One panel, to close the rear third of a rover's see-through deck. It also lies between the frame and a tower that is bolted down through it, and lets the tower's leads pass.

All positions are from the rover's middle, x across and y toward the rear. Threaded M4 bosses support the panel at (±84, 168). Two bars at x = ±44 support it up to y = 135.7, and the tower's M4 bolts pass through them at (±44, 116). The leads rise at (0, 124) as a bundle that fits a 15 mm opening; they must not rub on a hard edge. The neighbouring panel ends at y = 83.

Below, the tyres reach x = ±214 and y = 216 and should be covered. Limits are x = ±235 and y = 245. Dry surroundings, light handling.

Seeing through it calls for clear sheet, and a single panel for a process without tooling: laser-cut acrylic, 3 mm thick.

The outline is a plain rectangle, 432 mm wide, from y = 85 to y = 222. That covers the tyres and leaves a 2 mm seam in front. The rear corners are rounded with 10 mm, because people brush against them, and the front ones with 4 mm.

All four bolt and screw holes are 4.5 mm for M4. The tower's bolts pass where the bars lie directly underneath, so they squeeze the sheet flat and do not bend it.

The leads get a 20 mm hole. It takes a standard rubber grommet for 3 mm panels, whose 15 mm opening fits the bundle and keeps it off the cut edge.

The part in CadQuery (millimetres):

```python
"""Rear deck."""

import cadquery as cq

PITCH = 8
CLEAR_M4 = 4.5
AXLE_PITCH = 21 * PITCH
AXLES_Y = (-AXLE_PITCH, 0, AXLE_PITCH)
PIVOT_X = 6.5 * PITCH
FRAME_X = PIVOT_X - PITCH
BAY_Y = AXLE_PITCH / 2
DECK_BOSS_X = 84
DECK_T = 3
DECK_X = 216
DECK_REAR = 222
DECK_SEAM = 2
DECK_REAR_R = 10
DECK_SCREWS = [(x, y) for y in AXLES_Y for x in (-DECK_BOSS_X, DECK_BOSS_X)]
BASE_BOLTS = [(x, y) for y in (2 * PITCH - BAY_Y, BAY_Y + 4 * PITCH) for x in (-FRAME_X, FRAME_X)]  # through base, deck, bearer and side frame
GROMMET_Y, GROMMET_HOLE = 124, 20
corners = [(DECK_X, BAY_Y + DECK_SEAM / 2), (DECK_X, DECK_REAR)]
rounds = (4, DECK_REAR_R)
axle_y = AXLES_Y[2]

outline = corners + [(-x, y) for x, y in reversed(corners)]
panel = (
    cq.Workplane("XY")
    .polyline(outline)
    .close()
    .extrude(DECK_T)
    .edges("|Z and <Y")
    .fillet(rounds[0])
    .edges("|Z and >Y")
    .fillet(rounds[1])
    .faces(">Z")
    .workplane(origin=(0, 0, DECK_T))
    .pushPoints([p for p in DECK_SCREWS + BASE_BOLTS if abs(p[1] - axle_y) < BAY_Y])
    .hole(CLEAR_M4)
    .pushPoints([(0, GROMMET_Y)])
    .hole(GROMMET_HOLE)
)

result = panel
```
